At the nose of a toy jet a plain steel rod, 3.7 mm in diameter, stands 49 mm out of a bracket, and this part dresses the root of that rod as a small instrument fitting. A child of eight pushes it on over the rod's free end with a thumb, after which it must stay where it is put and carry nothing but handling. Indoor use; 50,000 a year.

A thumb has to fit it and friction has to keep it, so the grip must be light and tolerant. Polypropylene suits that, and injection moulding forms the whole piece in one shot.

The bore guides the rod at 3.75 mm over 4.2 mm of length. Beyond that, three ribs 0.9 mm wide and 2 mm long stand in to 3.6 mm, 0.1 mm tight on the rod. Narrow ribs crush where a full ring would have to stretch, which keeps the push low. A 0.3 mm lead-in at each end starts the rod.

Outside, a 10 mm round body 7 mm long carries a hexagon 7 mm across flats and 6 mm long, which gives the look of a screwed fitting. Both parts taper from the round end, where the mould parts. A pit 2 mm wide and 0.8 mm deep in the side adds to the look, and costs the mould a side pin.

CAD program (FreeCAD, mm):

```python
"""Probe bush."""

import math
import FreeCAD as App
import Part
from FreeCAD import Vector

SHAFT_D = 3.7
PUSH_FIT, LAND_L, GUIDE_L, GUIDE_PLAY = 0.1, 2, 4.5, 0.05  # what the builder pushes on grips on a short land
CRUSH_RIBS, CRUSH_W = 3, 0.9  # here the land is cut down to ribs, which a thumb overcomes
RIB_DRAFT = 0.6
BUSH_D = 10
BUSH_L = 7
BUSH_AF = 7
BUSH_HEX_L = 6
BUSH_DIMPLE_D = 2
BUSH_DIMPLE_DEPTH = 0.8


def lean(height, angle=RIB_DRAFT):
    return abs(height) * math.tan(math.radians(angle))


def push_bore(mouth, end, ribbed=False, blind=False, lead=0.3):
    """A bore that takes a rod at its drafted mouth, guides it on a straight seat, and grips it on a short land at its other end."""
    way, guide, land = math.copysign(1, end - mouth), (SHAFT_D + GUIDE_PLAY) / 2, (SHAFT_D - PUSH_FIT) / 2
    last, start, seat = end - way * lead, end - way * (lead + LAND_L), end - way * (lead + LAND_L + GUIDE_L)
    wide = guide + lean(seat - mouth)
    entry = [(0, mouth), (wide + lead, mouth), (wide, mouth + way * lead), (guide, seat), (guide, start - way * lead)]
    outline = entry + [(land, start), (land, last), (land - lead if blind else land + lead, end), (0, end), (0, mouth)]
    profile = Part.Face(Part.makePolygon([Vector(x, 0, z) for x, z in outline]))
    bore = profile.revolve(Vector(0, 0, 0), Vector(0, 0, 1), 360)
    if ribbed:
        section = Part.Face(Part.Wire(Part.makeCircle(guide, Vector(0, 0, seat))))
        rib = Part.makePlane(2 * lead, CRUSH_W, Vector(guide - lead, -CRUSH_W / 2, seat))
        for i in range(CRUSH_RIBS):
            section = section.cut(rib.rotated(Vector(0, 0, 0), Vector(0, 0, 1), i * 360 / CRUSH_RIBS))
        grooves = section.Faces[0].extrude(Vector(0, 0, (last if blind else end) - seat))
        bore = bore.fuse(grooves).removeSplitter()
    return bore


def bush_dimple(length):
    """The pin that leaves a round pit in the bush's side."""
    radius = BUSH_DIMPLE_D / 2
    base = Vector(BUSH_D / 2 - BUSH_DIMPLE_DEPTH, 0, BUSH_L / 2)
    return Part.makeCone(radius, radius + lean(length, 3), length, base, Vector(1, 0, 0))


def hexagon(across_flats, z):
    """A hexagonal wire with two of its flats square to the x axis."""
    radius = across_flats / 2 / math.cos(math.radians(30))
    angles = [math.radians(30 + 60 * i) for i in range(6)]
    points = [Vector(radius * math.cos(a), radius * math.sin(a), z) for a in angles]
    return Part.makePolygon(points + [points[0]])


part = Part.makeCone(BUSH_D / 2, BUSH_D / 2 - lean(BUSH_L), BUSH_L)
part = part.makeFillet(0.5, [e for e in part.Edges if e.CenterOfMass.z > BUSH_L - 0.01])

top = BUSH_L + BUSH_HEX_L
hex_head = Part.makeLoft([hexagon(BUSH_AF, BUSH_L), hexagon(BUSH_AF - 2 * lean(BUSH_HEX_L), top)], True, True)
part = part.fuse(hex_head).removeSplitter()
part = part.makeChamfer(0.4, [e for e in part.Edges if e.CenterOfMass.z > top - 0.01])

part = part.cut(push_bore(0, top, ribbed=True))
part = part.cut(bush_dimple(BUSH_D))

result = part.removeSplitter()
Part.show(result)
```
